- This is the left half of a yoke that pans a small camera head. It holds half of the pan servo and the fixed horn of the tilt servo.
- Datum: pan axis at the yoke's underside; x right, y rear, z up. The halves meet at x 0.
- Pan servo, shaft down: case x ±6.1, y −6 to 17. Tabs y −10.5 to 21.5, z 1.5 to 4. The yoke's weight rests on the tabs.
- Right half: sockets for pegs 1.3 (y) x 2.4 (z), 2.5 deep, at y −7.2 and 18.2, z 6.3. Two 1.7 mm self-tapping screws come through it at y −9.5 and 20.5, z 5.7, and reach x −4.3.
- Tilt axis: along x at y −17, z 24.5.
- Tilt horn: flat face at x −18, 1.5 thick. Hub 7 across, 4.7 long, pointing right. Its arm points to the rear and tapers to a 4 mm tip centred 11.8 from the axis. A 1.4 mm screw enters from the right, 10.5 from the axis.
- The tilting plate passes 7.4 from the tilt axis.
- Loads: 0.18 N·m on the horn; 11 N sideways at the tilt axis.
- 100,000 a year, dry use.

Everything this half holds can be laid in from one side or the other, so it is moulded in PA6 along the tilt axis without slides.

The horn lies in a recess with 0.1 mm play and a rim 1.5 mm high. At 0.18 N·m its tip pushes the rim with 180 / 11.8 = 15 N, and the screw only keeps it in.

The servo's seat is 6 mm deep and the seam stops 0.1 mm short of the middle. The screws therefore pull the half against the case. Pegs line it up first. The pilot holes are 1.4 mm wide and 7 mm deep, which leaves 2.7 mm beyond the screws' tips.

The arm is 2 mm thick and ends in a 5 mm radius, inside the plate's 7.4 mm. A window takes out 0.25 g. The leg in front of it is the weak place: alone, it would see about 50 MPa under the 11 N side load. Bending gives 11 x 13.3 / 3.5 = 42 MPa, and the load, 7.4 mm in front of the leg's middle, adds 15 MPa of shear by twisting it. The rest of the arm helps, but samples must prove it.

The model, in CadQuery:

```python
"""Yoke horn half."""

from math import hypot, radians, tan
import cadquery as cq

DRAFT = 1
FINE_DRAFT = 0.6  # seats, pegs and the side outline
SHUT_DRAFT = 3  # where the mould shuts steel on steel
EDGE_R, ROOT_R = 0.4, 0.5
LEAD_IN = 0.3
SERVO_L, SERVO_W, SERVO_H = 23, 12.2, 29
SERVO_MID = 5.5  # from the shaft to the middle of the case
SERVO_CORNER_R = 1
TAB_Z = 17.2
TAB_T = 2.5
TAB_L = 32
TAB_PITCH = 28
HORN_T = 1.5
HUB_D = 7
HORN_SEAT = 2.2
HORN_HOLE_FIRST = 4.5
HORN_HOLE_PITCH = 2
ARM_HORN_L, ARM_HORN_TIP_D = 11.8, 4
HORN_PLAY = 0.1  # a side, in its pocket
HORN_HOLES = [HORN_HOLE_FIRST + k * HORN_HOLE_PITCH for k in range(5)]
ARM_SCREW_AT = HORN_HOLES[3]
HORN_SCREW_CLEAR = 1.6
BASE_T = 3
YOKE_Z = 13
SEAM_X = 0.1  # each half stops short of the middle, so that the screws clamp the servo
YOKE_L, CRADLE_X, CRADLE_R = 35.5, 9.5, 2.2
DECK_Z, FRONT_BEVEL, BACK_BEVEL = 8.7, (5.5, 1.4), (2.6, 1.1)  # at the seam; the bevels as (length, drop)
WING_X, WING_Z, CREASE_Z, INNER_CREASE_Z, TAIL_Z = 13, 6.5, 10, 11, 8.4
ARM_X, ARM_T, ARM_END_R, ARM_NECK_R = 16.5, 2, 5, 1.8
TILT_Y, TILT_Z = -17, 24.5  # with the pan shaft at the pivot's end of the cradle; the servo turned round gives -28
SHOULDER_Y, SHOULDER_Z, SHOULDER_R = -2.5, 28, 3
WINDOW_Y, WINDOW_Z, WINDOW_TOP_L, WINDOW_L, WINDOW_R = -7, (11.2, 20.8), 5, 18, (1, 1.6)
GUSSET_PITCH, GUSSET_T, GUSSET_Z = 14.5, 1.4, 4.4
CRADLE_WALL, CRADLE_FLANGE, SERVO_PLAY = 1.8, 1.5, 0.2
YOKE_SCREW_PITCH, YOKE_SCREW_Z = 30, 5.7
YOKE_PILOT_D, YOKE_PILOT = 1.4, 7
PEG_PITCH, PEG_Z, PEG_W, PEG_H, PEG_L = 25.4, 6.3, 1.3, 2.4, 2.2
RIM_T = 0.9
YOKE_FRONT, YOKE_BACK = SERVO_MID - YOKE_L / 2, SERVO_MID + YOKE_L / 2
ARM_IN = ARM_X - ARM_T
YOKE_SCREW_X = CRADLE_X - CRADLE_WALL
PAN_SERVO_Z = BASE_T + HORN_SEAT + SERVO_H - YOKE_Z
TAB_SLOT_Z = PAN_SERVO_Z - TAB_Z - (TAB_T + SERVO_PLAY) / 2
TAB_HOLES = (SERVO_MID - TAB_PITCH / 2, SERVO_MID + TAB_PITCH / 2)
YOKE_SCREWS = [(SERVO_MID + s * YOKE_SCREW_PITCH / 2, YOKE_SCREW_Z) for s in (-1, 1)]
PEGS = [(SERVO_MID + s * PEG_PITCH / 2, PEG_Z) for s in (-1, 1)]


def lean_of(depth, angle=DRAFT):
    """How far a drafted wall leans over that depth."""
    return depth * tan(radians(angle))


def corner_at(x, y):
    return cq.selectors.NearestToPointSelector((x, y, 0))


def tangent_from(point, radius, side):
    """Where a line from the point touches a circle round the origin; side 1 is anticlockwise of the point."""
    length = hypot(*point)
    x, y = point[0] / length, point[1] / length
    along, across = radius**2 / length, side * radius * (1 - (radius / length) ** 2) ** 0.5
    return x * along - y * across, y * along + x * across


def horn_outline(plane, grow):
    """The single-arm horn seen along its shaft, the arm toward +x."""
    hub, tip = HUB_D / 2 + grow, ARM_HORN_TIP_D / 2 + grow
    s = (hub - tip) / ARM_HORN_L
    c = (1 - s * s) ** 0.5
    return (
        cq.Workplane(plane)
        .moveTo(hub * s, -hub * c)
        .lineTo(ARM_HORN_L + tip * s, -tip * c)
        .threePointArc((ARM_HORN_L + tip, 0), (ARM_HORN_L + tip * s, tip * c))
        .lineTo(hub * s, hub * c)
        .threePointArc((-hub, 0), (hub * s, -hub * c))
        .close()
    )


def between_arms():
    """The room inside a yoke half: over its deck, which is bevelled at both ends, and within its wing and arm."""
    far, front, back = 2 * YOKE_L, DECK_Z - FRONT_BEVEL[1], DECK_Z - BACK_BEVEL[1]
    profile = (
        cq.Workplane("YZ", origin=(SEAM_X, 0, 0))
        .polyline([(-far, front), (YOKE_FRONT, front), (YOKE_FRONT + FRONT_BEVEL[0], DECK_Z), (YOKE_BACK - BACK_BEVEL[0], DECK_Z),
                   (YOKE_BACK, back), (far, back), (far, far), (-far, far)])
        .close()
        .val()
    )
    over_deck = cq.Solid.extrudeLinear(profile, [], cq.Vector(ARM_X, 0, lean_of(ARM_X, SHUT_DRAFT)))
    within_arm = (
        cq.Workplane("XZ")
        .polyline([(0, INNER_CREASE_Z - ARM_IN), (ARM_IN, INNER_CREASE_Z), (ARM_IN, far), (0, far)])
        .close()
        .extrude(far, both=True)
    )
    return cq.Workplane(obj=over_deck).intersect(within_arm)


def seam_pocket(y, z, width, height, depth):
    """A drafted pocket in the seam face, of that size at its floor, with a lead-in round its mouth."""
    flare = 2 * lean_of(depth, FINE_DRAFT)
    origin = (SEAM_X, y, z)
    lead_in = (
        cq.Workplane("YZ", origin=origin)
        .rect(width + flare + 2 * LEAD_IN, height + flare + 2 * LEAD_IN)
        .extrude(2 * LEAD_IN, taper=45)
    )
    return (
        cq.Workplane("YZ", origin=origin)
        .rect(width + flare, height + flare)
        .extrude(depth, taper=FINE_DRAFT)
        .union(lead_in)
    )


def yoke_half():
    """What both halves share, on the +x side of the seam."""
    neck_z = TILT_Z - ARM_END_R
    touch_y, touch_z = tangent_from((SHOULDER_Y - TILT_Y, SHOULDER_Z - TILT_Z), ARM_END_R, 1)
    touch = (TILT_Y + touch_y, TILT_Z + touch_z)
    seat = SERVO_W / 2

    # Section: cradle, wing and arm. The mould shuts along the deck and the underside, so both rise from the seam
    section = (
        cq.Sketch()
        .polygon([(SEAM_X, 0), (CRADLE_X, lean_of(CRADLE_X - SEAM_X, SHUT_DRAFT)), (CRADLE_X, WING_Z - lean_of(WING_X - CRADLE_X)),
                  (WING_X, WING_Z), (ARM_X, CREASE_Z), (ARM_X, 2 * TILT_Z), (SEAM_X, 2 * TILT_Z), (SEAM_X, 0)])
        .vertices(corner_at(CRADLE_X, WING_Z))
        .fillet(ROOT_R)
    )
    half = cq.Workplane("XZ").placeSketch(section).extrude(YOKE_L, both=True).cut(between_arms())

    # Outline from the side
    outline = (
        cq.Workplane("XY")
        .polyline([(TILT_Y, neck_z), (YOKE_FRONT, neck_z), (YOKE_FRONT, -1), (YOKE_BACK, -1), (YOKE_BACK, TAIL_Z),
                   (SHOULDER_Y, SHOULDER_Z), touch])
        .threePointArc((TILT_Y - ARM_END_R, TILT_Z), (TILT_Y, neck_z))
        .close()
        .val()
    )
    side = (
        cq.Sketch()
        .face(outline)
        .vertices(corner_at(YOKE_FRONT, neck_z))
        .fillet(ARM_NECK_R)
        .reset()
        .vertices(corner_at(SHOULDER_Y, SHOULDER_Z))
        .fillet(SHOULDER_R)
    )
    half = half.intersect(cq.Workplane("YZ").placeSketch(side).extrude(ARM_X + 1, taper=FINE_DRAFT))
    half = half.faces("<Z").edges("not |Y").fillet(CRADLE_R)

    # Window in the arm
    window = (
        cq.Sketch()
        .polygon([(WINDOW_Y, WINDOW_Z[0]), (WINDOW_Y + WINDOW_L, WINDOW_Z[0]), (WINDOW_Y + WINDOW_TOP_L, WINDOW_Z[1]),
                  (WINDOW_Y, WINDOW_Z[1]), (WINDOW_Y, WINDOW_Z[0])])
        .vertices("not >X")
        .fillet(WINDOW_R[0])
        .reset()
        .vertices(">X")
        .fillet(WINDOW_R[1])
    )
    half = half.cut(cq.Workplane("YZ", origin=(ARM_X, 0, 0)).placeSketch(window).extrude(-ARM_T, taper=DRAFT))
    half = half.faces(">X").edges("not <Z").fillet(LEAD_IN)
    cradle_side = cq.selectors.NearestToPointSelector((CRADLE_X, SERVO_MID, WING_Z / 2))
    half = half.faces(cradle_side).edges("not >Z").fillet(LEAD_IN)

    # Gussets under the wing
    for y in (SERVO_MID - GUSSET_PITCH / 2, SERVO_MID + GUSSET_PITCH / 2):
        gusset = (
            cq.Workplane("YZ", origin=(CRADLE_X, y, GUSSET_Z))
            .rect(GUSSET_T, WING_Z + 1 - GUSSET_Z, centered=(True, False))
            .workplane(offset=WING_X - CRADLE_X)
            .center(0, WING_Z - GUSSET_Z)
            .rect(GUSSET_T - 2 * lean_of(WING_X - CRADLE_X), 1, centered=(True, False))
            .loft()
        )
        half = half.union(gusset)

    # Seat for a 23 x 12.2 micro servo, and slots that trap its tabs; the yoke rests on the tabs
    half = half.cut(seam_pocket(SERVO_MID, DECK_Z / 2, SERVO_L + SERVO_PLAY, 2 * DECK_Z, seat - SEAM_X))
    half = half.cut(seam_pocket(SERVO_MID, TAB_SLOT_Z, TAB_L + SERVO_PLAY, TAB_T + SERVO_PLAY, seat - SEAM_X))
    core_outline = (
        cq.Sketch()
        .rect(SERVO_L - 2 * SERVO_CORNER_R, DECK_Z - 2 * CRADLE_FLANGE)
        .vertices()
        .fillet(2 * EDGE_R)
    )
    core = (  # cored to an even wall
        cq.Workplane("YZ", origin=(seat, SERVO_MID, DECK_Z / 2 + lean_of(seat, SHUT_DRAFT)))
        .placeSketch(core_outline)
        .extrude(CRADLE_X - CRADLE_WALL - seat, taper=DRAFT)
        .faces(">X")
        .edges()
        .fillet(ROOT_R)
    )
    return half.cut(core)


outer_face = cq.Plane(origin=(-ARM_X, TILT_Y, TILT_Z), xDir=(0, 1, 0), normal=(-1, 0, 0))
rim_face = cq.Plane(origin=(-ARM_X - HORN_T, TILT_Y, TILT_Z), xDir=(0, 1, 0), normal=(-1, 0, 0))

# lead-in from the recess's floor into the hub's bore
cone = cq.Solid.makeCone(
    HUB_D / 2 + HORN_PLAY,
    HUB_D / 2 + HORN_PLAY + LEAD_IN,
    LEAD_IN,
    pnt=cq.Vector(-ARM_X + LEAD_IN, TILT_Y, TILT_Z),
    dir=cq.Vector(-1, 0, 0),
)
mouth = cq.Workplane(obj=cone).intersect(horn_outline(outer_face, HORN_PLAY).extrude(-ARM_T))

part = yoke_half().mirror("YZ")

# Two pegs, which line the halves up before the screws go in
flare = 2 * lean_of(PEG_L + LEAD_IN + 2 * SEAM_X, FINE_DRAFT)
pegs = (
    cq.Workplane("YZ", origin=(-SEAM_X, 0, 0))
    .pushPoints(PEGS)
    .rect(PEG_W + flare, PEG_H + flare)
    .extrude(PEG_L, taper=FINE_DRAFT)
    .faces(">X")
    .edges()
    .chamfer(LEAD_IN)
)
part = part.union(pegs)

# Rim round the horn's recess
recess = horn_outline(rim_face, HORN_PLAY + lean_of(HORN_T)).extrude(-HORN_T, taper=DRAFT)
rim = (
    horn_outline(outer_face, HORN_PLAY + RIM_T)
    .extrude(HORN_T, taper=DRAFT)
    .cut(recess)
    .faces("<X")
    .edges()
    .chamfer(LEAD_IN)
)
part = part.union(rim)

# Bore for the horn's hub, and the hole for its screw
part = part.cut(cq.Workplane(outer_face).circle(HUB_D / 2 + HORN_PLAY).extrude(-ARM_T))
part = part.cut(cq.Workplane(outer_face).moveTo(ARM_SCREW_AT, 0).circle(HORN_SCREW_CLEAR / 2).extrude(-ARM_T))
part = part.cut(mouth)

# The ends of the cradle are cored on beyond the tabs
tab_core = cq.Sketch().rect(TAB_L - TAB_PITCH, TAB_T - LEAD_IN).vertices().fillet(ROOT_R)
for y in TAB_HOLES:
    part = part.cut(
        cq.Workplane("YZ", origin=(-SERVO_W / 2, y, TAB_SLOT_Z))
        .placeSketch(tab_core)
        .extrude(SERVO_W / 2 - YOKE_SCREW_X, taper=DRAFT)
    )

# Pilot holes for the yoke screws, with a lead-in
part = (
    part.copyWorkplane(cq.Workplane("YZ", origin=(-SEAM_X, 0, 0)))
    .pushPoints(YOKE_SCREWS)
    .cskHole(YOKE_PILOT_D, YOKE_PILOT_D + 2 * LEAD_IN, 90, depth=YOKE_PILOT - SEAM_X)
)

result = part
```
